At the back of a spindle motor, a ring in the aluminium housing's 92 mm H6 bore must guide a 54 mm bearing sleeve, which rolls lengthwise on a cage of 3 mm balls, 60 mm outside and 21 mm long, as the shaft warms; the side load is 113 N. In front it holds the cooling jacket, which has three M4 threads on 38 mm radius at 10, 130 and 250 degrees, and at its back it carries a sensor ring and encoder by M3 screws on 37.5 mm radius at 57, 208, 303, 327 and 353 degrees. On that radius the motor's M4 earth screw sits at 152 degrees and its 4.8 mm lead bundle passes at 180, through a grommet whose 10 mm lip stands 1.5 mm into this part; the room is dry, and we build 300 a year.

The balls roll directly on this ring, so its bore has to be hard, round and free of play. It is turned in 16MnCr5, case-hardened 0.8 mm deep to 60 HRC at the bore only, and ground to 60 mm H5. The screw threads stay soft and tough.

The outside is ground to 92.08 mm h5 and shrunk into the warmed housing. Aluminium grows more than steel, by about 0.001 mm per degree on this diameter. The least interference of 0.043 mm therefore lasts through about 40 K of common warming. The fit also carries the motor's earth to the housing, so anodising must be kept off that bore.

A length of 22 mm covers the cage with 0.5 mm at each end. The 16 mm wall has room for the screws and an 8 mm lead hole, chamfered where the wires enter. A 10.5 mm pocket, 2 mm deep, takes the grommet's lip. The jacket's screw heads sink 5 mm, so the sensor ring lies flat.

The part in FreeCAD (millimetres):

```python
"""Rear carrier. Shrunk into the housing, and freed again by heat. It holds the jacket; the cage's balls are chosen for its bore as shrunk."""

import FreeCAD as App
import Part
from FreeCAD import Vector
from math import cos, radians, sin, tan


def polar(r, angle):
    return r * cos(radians(angle)), r * sin(radians(angle))


def circle_of(r, count, start=0):
    return [polar(r, start + 360 * i / count) for i in range(count)]


CLEAR = {3: 3.4, 4: 4.5, 6: 6.6}
CARRIER_SHRINK = 0.08
JACKET_D = 92
CARRIER_H = 22
CARRIER_SCREWS = circle_of(38, 3, 10)
CARRIER_SINK = 5
CAGE_D = 60
RING_R = 37.5
RING_TAP = 8
RING_SCREWS = [polar(RING_R, a) for a in (57, -57, 208)]
LEADS = (-RING_R, 0)
LEAD_HOLE = 8
GROMMET_D = 10
GROMMET_LIP = 1.5
EARTH = polar(RING_R, 152)
ENCODER_ANGLE = -20
ENCODER_SCREWS = [polar(RING_R, ENCODER_ANGLE + a) for a in (-13, 13)]


def section(outside, inside=()):
    """Half section of a round piece from its outside and inside, each as (diameter, height), rising."""
    inside = inside or [(0, outside[0][1]), (0, outside[-1][1])]
    points = [Vector(d / 2, 0, z) for d, z in [*outside, *reversed(inside)]]
    return Part.Face(Part.makePolygon(points + points[:1]))


def outer(d, z0, z1, c=0.3):
    """A plain diameter with both ends chamfered."""
    return [(d - 2 * c, z0), (d, z0 + c), (d, z1 - c), (d - 2 * c, z1)]


def inner(d, z0, z1, c=0.3):
    """A plain bore with both mouths chamfered."""
    return [(d + 2 * c, z0), (d, z0 + c), (d, z1 - c), (d + 2 * c, z1)]


def pockets(places, d, z0, z1):
    """Flat-bottomed holes between two heights."""
    return [Part.makeCylinder(d / 2, abs(z1 - z0), Vector(x, y, min(z0, z1))) for x, y in places]


def point(d):
    """Length of a 140 degree drill point."""
    return d / 2 * tan(radians(20))


def drilled(places, d, z0, z1):
    """Blind holes from z0, at full diameter to z1."""
    way = Vector(0, 0, 1 if z1 > z0 else -1)
    points = [Part.makeCone(d / 2, 0, point(d), Vector(x, y, z1), way) for x, y in places]
    return pockets(places, d, z0, z1) + points


def tapped(places, d, pitch, z0, z1):
    """Blind threads from z0 to z1, drilled three pitches deeper."""
    deeper = z1 + 3 * pitch * (1 if z1 > z0 else -1)
    return pockets(places, d, z0, z1) + drilled(places, round(d - pitch, 1), z0, deeper)


def round_piece(outside, inside=()):
    return section(outside, inside).revolve(Vector(0, 0, 0), Vector(0, 0, 1), 360)


CARRIER_OUT, CARRIER_IN = outer(JACKET_D + CARRIER_SHRINK, 0, CARRIER_H, 0.5), inner(CAGE_D, 0, CARRIER_H, 0.5)
LIP_ROOM_D, LIP_ROOM_H = GROMMET_D + 0.5, GROMMET_LIP + 0.5

part = round_piece(CARRIER_OUT, CARRIER_IN)
holes = pockets(CARRIER_SCREWS, CLEAR[4], 0, CARRIER_H)
holes += pockets(CARRIER_SCREWS, 8, CARRIER_H - CARRIER_SINK, CARRIER_H)
holes += tapped(RING_SCREWS + ENCODER_SCREWS, 3, 0.5, CARRIER_H, CARRIER_H - RING_TAP)
holes += tapped([EARTH], 4, 0.7, CARRIER_H, CARRIER_H - RING_TAP)
lead_hole = round_piece([*inner(LEAD_HOLE, 0, CARRIER_H, 0.8)[:2], (LEAD_HOLE, CARRIER_H)])
holes.append(lead_hole.translated(Vector(*LEADS, 0)))
holes += pockets([LEADS], LIP_ROOM_D, CARRIER_H - LIP_ROOM_H, CARRIER_H)
for hole in holes:
    part = part.cut(hole)

result = part.removeSplitter()
Part.show(result)
```
